Close the top of a heater's element slot. The cap has to keep fingers and dropped screws off the element's end, and stop a loose profile and two springs from creeping upward.

Take the heat sink's top face as height 0 and the element's centre as origin, x through its thickness, y across its width. The element is 2.5 mm thick, 56 wide and ends flush at 0. The walls beside it reach x ±4.45. The heat sink offers two plain 3.3 mm holes, deep enough for anything, at x 3.1, y ±33. The springs' ends stand 0.95 mm proud, within x −3.95 to −1 and y ±28.5 to ±37.5.

Warm air leaves on both sides, so stay within x ±7 and y ±40. The hottest metal reaches about 145 °C. The cap must come off for service, and we want no screws in it. 20,000 a year.

At 145 °C the choice is PPS-GF40, moulded as a flat bar of 79 × 11 × 2.5 mm. That covers the slot and both walls, and overhangs them by only about 1 mm on each side.

Two pegs, 8 mm long, replace screws. They are six-cornered and 3.5 mm over the corners, so in the 3.3 mm holes only the corners crush. That gives a tight fit without close tolerances, and the cap can still be prised off.

On the underside, two rooms 1.15 mm deep take the springs' ends with 0.2 mm to spare, and 1.35 mm of plastic stays above them. The rest of the underside lies flat on the heat sink and holds the loose profile down.

Four 2 mm square windows lie beyond the element's edges, at y ±28.7 and further out, so they don't uncover it. The top also has a shallow recess, 0.3 mm deep.

The part in CadQuery (millimetres):

```python
"""Spine cap."""

import math

import cadquery as cq

PLAY = 0.2  # of moulded fits
SPINE = 3.2
PORT_X = 3.1
PORT_Y = 33
WAVE_T = 0.5
WAVE_W = 9
CROOK_Z = 0.7
CAP_L, CAP_W, CAP_T, CAP_WINDOWS = 79, 11, 2.5, (29.7, 36.3)
CAP_PEG, CAP_PEG_L = 3.5, 8  # over its six corners, which crush in the port
CARD_T = 1
COVER_T = 0.5
WIRE = 0.25
SLOT = CARD_T + 2 * WIRE + 2 * COVER_T
RECESS = 0.3
POCKET_X = SLOT / 2 + SPINE

cap = (
    cq.Workplane("XY")
    .sketch()
    .rect(CAP_W, CAP_L)
    .vertices()
    .fillet(2)
    .finalize()
    .extrude(CAP_T, taper=2)
    .faces(">Z")
    .edges()
    .fillet(0.5)
)
cap = cap.cut(
    cq.Workplane("XY", origin=(0, 0, CAP_T)).rect(CAP_W - 2.4, 49).extrude(-RECESS)
)

# windows, widening upwards by 2 degrees a side
window_top = 2 + 2 * CAP_T * math.tan(math.radians(2))
window = (
    cq.Workplane("XY")
    .rect(2, 2)
    .workplane(offset=CAP_T)
    .rect(window_top, window_top)
    .loft(ruled=True)
)
for y in CAP_WINDOWS:
    for side in (-1, 1):
        cap = cap.cut(window.translate((0, side * y, 0)))

# room for the pressure springs' crooks
crooks = (
    cq.Workplane("XY")
    .pushPoints([((PLAY - POCKET_X) / 2, y) for y in (-PORT_Y, PORT_Y)])
    .rect(POCKET_X - PLAY, WAVE_W + 2 * PLAY)
    .extrude(CROOK_Z + WAVE_T / 2 + PLAY)
)
cap = cap.cut(crooks)

# pegs in the spine's ports
pegs = (
    cq.Workplane("XY")
    .pushPoints([(PORT_X, PORT_Y), (PORT_X, -PORT_Y)])
    .polygon(6, CAP_PEG)
    .extrude(-CAP_PEG_L)
)
cap = cap.union(pegs).faces("<Z").edges().chamfer(0.5)

result = cap
```
